Each track's hub reducer needs a true, stiff seat on the hull of our carrier. The hull wall is 8 mm plate, too thin to thread and not flat enough. Its opening for the drive is 164 across.

The reducer has a 152 mm pilot and a 17 mm flange, with eight M10 x 30 screws on a 180 circle, put in from outside. An 8 mm dowel sits on the same circle, midway between two screws. The motor, 150 across, goes in through the same bore as the pilot.

The brake can put 1,360 Nm through the joint. Track pull and ground load add up to 12.4 kN, acting 93.5 mm outside the seat's face. Water stands against the joint when the carrier is washed, and none may reach the hull. Two per carrier, 240 a year.

A ring welded on the wall adds thickness only where the screws need it. It is S355, 220 across and 14 thick, which gives the M10 screws 13 mm of thread. The holes go right through, and the wall behind closes them.

It is laser-cut 1 mm too thick and welded while the wall is still a bare flat plate. Then face, 152 bore and groove are machined, so the ring's own weld can't distort the seat. A 0.5 chamfer leads the pilot in.

The overhung load makes 1.16 kNm, or 4 x 1,160 / (8 x 0.18) = 3.2 kN on the worst screw. A class 10.9 M10 is tightened to about 36 kN, so the joint stays shut.

An O-ring of 158 x 2.5 lies in a groove 3.3 wide and 1.9 deep. It is inside the screw circle, so water that comes past the screws into the joint's face stops there. Water that follows the threads to the back of the ring would get round the O-ring. So the ring is welded to the wall with a watertight seam all round, not only outside but also inside, where 6 mm of its back stands free in the wall's 164 opening.

CAD program (build123d, mm):

```python
"""Drive ring."""

import math
from build123d import *

LEAD_IN = 0.5  # chamfer at the mouth of a bore
RING_T = 14
RING_D = 220
RING_BORE = 152
O_RING, GROOVE_W, RING_SEAT = (158, 2.5), 3.3, 1.9  # bore and cord; width and depth of its groove, inside the screws
DRIVE_PCD = 180
DRIVE_SCREWS = 8
DOWEL = (8, 20)


def polar(radius, degrees):
    return radius * math.cos(math.radians(degrees)), radius * math.sin(math.radians(degrees))


def circle_of(diameter, count, first):
    return [polar(diameter / 2, first + 360 * k / count) for k in range(count)]


def top_rim(plate, bore):
    """The upper edge of a bore through a plate."""
    return plate.edges().filter_by(GeomType.CIRCLE).filter_by(lambda edge: abs(2 * edge.radius - bore) < 0.01).sort_by(Axis.Z)[-1]


DRIVE_HOLES, DOWEL_AT = circle_of(DRIVE_PCD, DRIVE_SCREWS, 0), polar(DRIVE_PCD / 2, 112.5)

with BuildPart() as ring:
    with BuildSketch():
        Circle(RING_D / 2)
        Circle(RING_BORE / 2, mode=Mode.SUBTRACT)  # pilot of the reducer
        with Locations(*DRIVE_HOLES):
            Circle(5, mode=Mode.SUBTRACT)  # M10; the wall closes them
        with Locations(DOWEL_AT):
            Circle(DOWEL[0] / 2, mode=Mode.SUBTRACT)
    extrude(amount=RING_T)
    chamfer(top_rim(ring, RING_BORE), LEAD_IN)
    with BuildSketch(Plane.XY.offset(RING_T)):
        Circle(O_RING[0] / 2 + GROOVE_W)
        Circle(O_RING[0] / 2, mode=Mode.SUBTRACT)
    extrude(amount=-RING_SEAT, mode=Mode.SUBTRACT)

result = ring.part
```
